On an AGV drive wheel, one M6 button-head screw in the end of the axle holds the hub on, and this washer passes the screw's 4 kN of tension to the hub. Taking the floor of the hub's recess as datum, the 22 mm shaft ends 0.5 mm below it, the bore's mouth is broken to 23 mm and cut by a 6 mm wide keyway that reaches 13.8 mm from the axis, and the recess above is threaded M30 x 1.5, with a 28.5 mm inside diameter, for a puller whose thread must not be damaged when the washer goes in or out. The screw head is 10.5 mm across. The wheel works indoors in dust, and 400 washers are needed each year.

The washer has to span the shaft's end and press on the hub alone, which the 0.5 mm gap allows. An outside diameter of 27 mm passes the puller thread with 0.75 mm all round and still overlaps the bore's mouth. With 0.3 mm chamfers the contact ring runs from 23 to 26.4 mm, about 120 mm² without the keyway, so 4 kN presses with 33 MPa.

Bending sets the thickness. Across a diameter, half the load acts on a lever of about 5.2 mm between screw head and hub: 2,000 x 5.2 = 10,400 N mm. At 4 mm thick the section modulus is 20.4 x 4² / 6 = 54 mm³, which gives about 190 MPa. Free-cutting steel bar takes that; at 3 mm it would be 340 MPa.

The hole is 6.6 mm for the M6 screw. The part is a plain ring turned from bar, then blackened against handling rust.

The part in CadQuery (millimetres):

```python
"""Hub washer."""

import cadquery as cq

CLEARANCE = {3: 3.4, 4: 4.5, 5: 5.5, 6: 6.6, 8: 9}
HUB_WASHER_D, HUB_WASHER_T = 27, 4


def plain_ring(d, bore, length, lead=0.3):
    return (
        cq.Workplane("XY")
        .circle(d / 2)
        .circle(bore / 2)
        .extrude(length)
        .faces("|Z")
        .edges()
        .chamfer(lead)
    )


washer = plain_ring(HUB_WASHER_D, CLEARANCE[6], HUB_WASHER_T)

result = washer
```
